Lining for the lift-off cover of a drone that searches burning buildings. It slows heat from the cover, which stands in 100 °C air, on its way to the battery and boards below.

Heights count from the hull's rim; y runs rearward from the rear face of a fixed lining under the hood.

- The hull's opening is 47 mm to each side, with its rear edge at y = 125.4 and R21 rear corners. The cover's foot follows the same outline up to 5 mm.
- Inside the cover, the half width is 47.7 mm at height 13.5, 44.7 at 21.6 and 39.4 at 27.0. The roof is at 28.7. At height 27.0 the rear edge is at y = 116.5, with R19.6 corners.
- The part meets the fixed lining at the front and reaches into the opening, to 2.2 mm below the rim.
- A gas cartridge reaches height 22.
- A flat sheet, 61 mm wide, is taped under its roof.
- It lifts off with the cover, which hooks in at the front and swings down about a line at y = -5.2, height 30.5.
- Yearly need: 50.

One seamless shell insulates better than flat pieces with joints at every edge, so the felt is stretched over a tapered pad and trimmed. A pad is cheap enough for 50 a year.

The felt is 5 mm thick. Its underside lies at height 23.7, which clears the cartridge by 1.7 mm.

The skirt is 46.8 mm to each side at the bottom, so it enters the opening with 0.2 mm of play. The walls lean in by 7°. That lets the felt come off the pad, but it doesn't guide the skirt into the opening: the bottom edge enters first, and is the widest. As the cover swings down, the skirt's rear edge also moves forward by about 0.5 mm over the last 2.2 mm, so it brushes the opening by about 0.3 mm. The soft felt gives that much. If it catches, the cover's tail stands only about 2 mm open, too little for a finger to tuck it in, so the skirt's outer bottom edge is then bevelled by 1 mm along the rear with a knife.

The upper edge is rounded to 14 mm outside. This keeps the felt within the cover's curved shoulders and leaves a flat 61 mm wide underneath for the sheet. Only in the two rear corners, where the cover is rounder than the felt, is the soft felt pressed in, by about 0.6 mm.

The front is open and cut square, 0.2 mm behind the fixed lining, so that the two nearly touch but don't catch.

CAD program (CadQuery, mm):

```python
"""Cover shield, placed as in the aircraft: the hull's rim is at z = 52, and the rear face of the fixed lining at y = -56.4."""

import math
import cadquery as cq

TUB_H = 52
WALL = 2.2
CROWN = [(51, 52.2, 61.3, 76), (56, 51.4, 61.2, 75.6), (61, 50.5, 60.5, 74.6), (66, 49.4, 59.3, 73), (70.5, 48, 57.7, 71),
         (74.5, 46.3, 56, 68.5), (78, 43.6, 54, 65), (80.6, 40.3, 51.5, 61), (82, 36.7, 48.6, 57), (82.5, 33, 45.5, 53)]
SEAM_Y = -62
COVER_WALL = 1.8
HATCH_X, HATCH_Y, HATCH_R = 47, 69, 21
BLANKET = 5
SHIELD_PLAY = 0.2
DOME_TAPER, DOME_EDGE = 7, 14  # the cover's blanket
ARCH_REAR = -56.4
ROOF_Z = CROWN[-1][0]
LEDGE_Z = TUB_H - WALL


def facing(y):
    """Plane across the aircraft at y, with x and z as its coordinates; its normal points forward."""
    return cq.Workplane("XZ", origin=(0, y, 0))


def dome(inset, front, low):
    """The shape of the cover's blanket, or with an inset of the pad that it is formed on; its skirt reaches into the hatch."""
    grow = (LEDGE_Z - low) * math.tan(math.radians(DOME_TAPER)) - SHIELD_PLAY - inset / math.cos(math.radians(DOME_TAPER))
    outline = cq.Sketch().rect(2 * (HATCH_X + grow), 4 * HATCH_Y).vertices().fillet(HATCH_R + grow).reset()
    pad = (
        cq.Workplane("XY", origin=(0, grow - HATCH_Y, low))
        .placeSketch(outline)
        .extrude(ROOF_Z - COVER_WALL - inset - low, taper=DOME_TAPER)
        .faces(">Z")
        .edges()
        .fillet(DOME_EDGE - inset)
    )
    return pad.cut(facing(front).rect(8 * HATCH_X, 8 * HATCH_Y).extrude(4 * HATCH_Y))


shield = dome(0, ARCH_REAR + SHIELD_PLAY, LEDGE_Z).cut(dome(BLANKET, SEAM_Y, LEDGE_Z - 1))

result = shield
```
